When a drone's folding arm swings up, this post lands on the fixed hinge and holds the arm against its rotor's thrust. It spans two moving cheeks, each 2 mm thick with a 5.00 mm hole, whose inner faces are 29 mm apart. Two fixed blocks, each with a hollow seat for a 6 mm round, lie from 9 to 14 mm either side of the middle, and each takes 341 N. The cheeks must stay free to close slightly on the arm between them, and nothing may stand out beyond their outer faces. Yearly quantity: 9,000.

The seats fix a 6 mm body; what remains is how to hold it in two cheeks without propping them apart. One end has a 5.02 mm spigot, pressed into its cheek up to a shoulder. The other has a 4.97 mm spigot that slides in its hole, and its shoulder stops 0.5 mm short of the cheek. That cheek can therefore move inward when the arm is clamped.

The post is turned from 6061-T6 bar, 32.5 mm long. Its pressed end lies flush with its cheek. The free spigot is 2 mm long and ends 0.5 mm inside the other cheek's outer face until the arm is clamped. If it were flush there from the start, it would stand out by as much as its cheek closes, up to 0.5 mm, and nothing may stand out there. The post bends most at the seats' inner edges, which the 2.5 mm end bores reach. There 341 N × 4 mm on the 6 mm body gives about 66 MPa, far below the alloy's yield.

The press seat is only 1.7 mm long after its 0.3 mm lead-in. Alone it would hold the post square poorly, so I rely on the far spigot for that. Before clamping, 1.2 mm of that spigot's full diameter lies in its cheek.

The model, in FreeCAD:

```python
"""Stop post."""

import math

import FreeCAD as App
import Part
from FreeCAD import Vector

CORE_DEPTH = 8
DRILL_POINT = 118
BLOCK_T = 5
BLOCK_PITCH = 23
PIN_D = 5
RUNNING_PLAY = 0.03
PRESS = 0.02
SIDE_GAP = 0.5
CHEEK_T = 2
POST_D = 6
POST_BORE = 2.5
END_CHAMFER = 0.3


def sin(degrees):
    return math.sin(math.radians(degrees))


def cos(degrees):
    return math.cos(math.radians(degrees))


BLOCK_OUT = (BLOCK_PITCH + BLOCK_T) / 2
CHEEK_IN = BLOCK_OUT + SIDE_GAP  # a cheek's inner face, from the middle
CHEEK_OUT = CHEEK_IN + CHEEK_T
FREE_END = CHEEK_OUT - SIDE_GAP  # flush with the left cheek once that has closed fully
PIN_JOURNAL = PIN_D - RUNNING_PLAY


def spun(points):
    """A round body about z, from its half section (radius, z)."""
    outline = [Vector(r, 0, z) for r, z in points]
    section = Part.Face(Part.makePolygon(outline + outline[:1]))
    return section.revolve(Vector(0, 0, 0), Vector(0, 0, 1), 360)


def drilled_hole(d):
    """A blind hole that goes down from z = 0, with the drill's point."""
    point = d / 2 * cos(DRILL_POINT / 2) / sin(DRILL_POINT / 2)
    return spun([(0, 0), (d / 2, 0), (d / 2, -CORE_DEPTH), (0, -CORE_DEPTH - point)])


def post_profile():
    """The lower end is pressed into the right cheek up to its shoulder; the left cheek slides on the upper one."""
    tight, free = (PIN_D + PRESS) / 2, PIN_JOURNAL / 2
    return [(tight - END_CHAMFER, -CHEEK_OUT), (tight, END_CHAMFER - CHEEK_OUT), (tight, -CHEEK_IN), (POST_D / 2, -CHEEK_IN),
            (POST_D / 2, BLOCK_OUT), (free, BLOCK_OUT), (free, FREE_END - END_CHAMFER), (free - END_CHAMFER, FREE_END)]


profile = post_profile()
hole = drilled_hole(POST_BORE)

start, end = profile[0][1], profile[-1][1]
piece = spun([(0, start), *profile, (0, end)])
piece = piece.cut(hole.translated(Vector(0, 0, end)))
piece = piece.cut(hole.rotated(Vector(0, 0, 0), Vector(1, 0, 0), 180).translated(Vector(0, 0, start)))

result = piece
Part.show(result)
```
